- Long upright wall of the cross beam in a palletizing robot's welded floor base; one stands at the front of the beam and one at the rear.
- The beam's deck plate is 1,200 mm long, and its underside is 110 mm above the floor.
- Short end plates close the beam between the two walls.
- The rear wall carries two welded pads, 100 × 50 mm, centred 305 mm either side of the middle and 37 mm above the floor. A floor anchor pulls on each, 77 mm out from the wall.
- Anchor pull: the robot's 1,140 N·m peak over 610 mm, shared by two anchors, so about 1 kN each.
- 400 a year, indoors.

A plain strip, 1,200 × 110 mm, does this job. It runs the beam's full length, so the end plates fit between the walls and each corner has one simple weld.

The anchors settle the thickness. 1 kN at 77 mm bends the wall with 77 N·m. The stress is highest at the pad's upper edge, where only the pad's 100 mm of width carries it. In 6 mm plate that gives 77,000 / (100 × 6² / 6) = 128 MPa, inside S235's 235. A 3 mm wall would reach 513 MPa and yield.

Both walls are the same piece. The front one carries no pads, but a second thickness would only add a part to keep apart. The strip is laser cut, its edges are brushed, and it is powder coated after welding.

The model, in OpenSCAD:

```openscad
// Beam web, drawn lying flat: x runs along the beam from its middle, y up from the floor, z through the thickness.

$fn = 96;

deck_z = 120;
deck_t = 10;
web_t = 6;
web_h = deck_z - deck_t;
beam_w = 1200;

module beam_web() {
    translate([-beam_w / 2, 0, 0])
        cube([beam_w, web_h, web_t]);
}

beam_web();
```
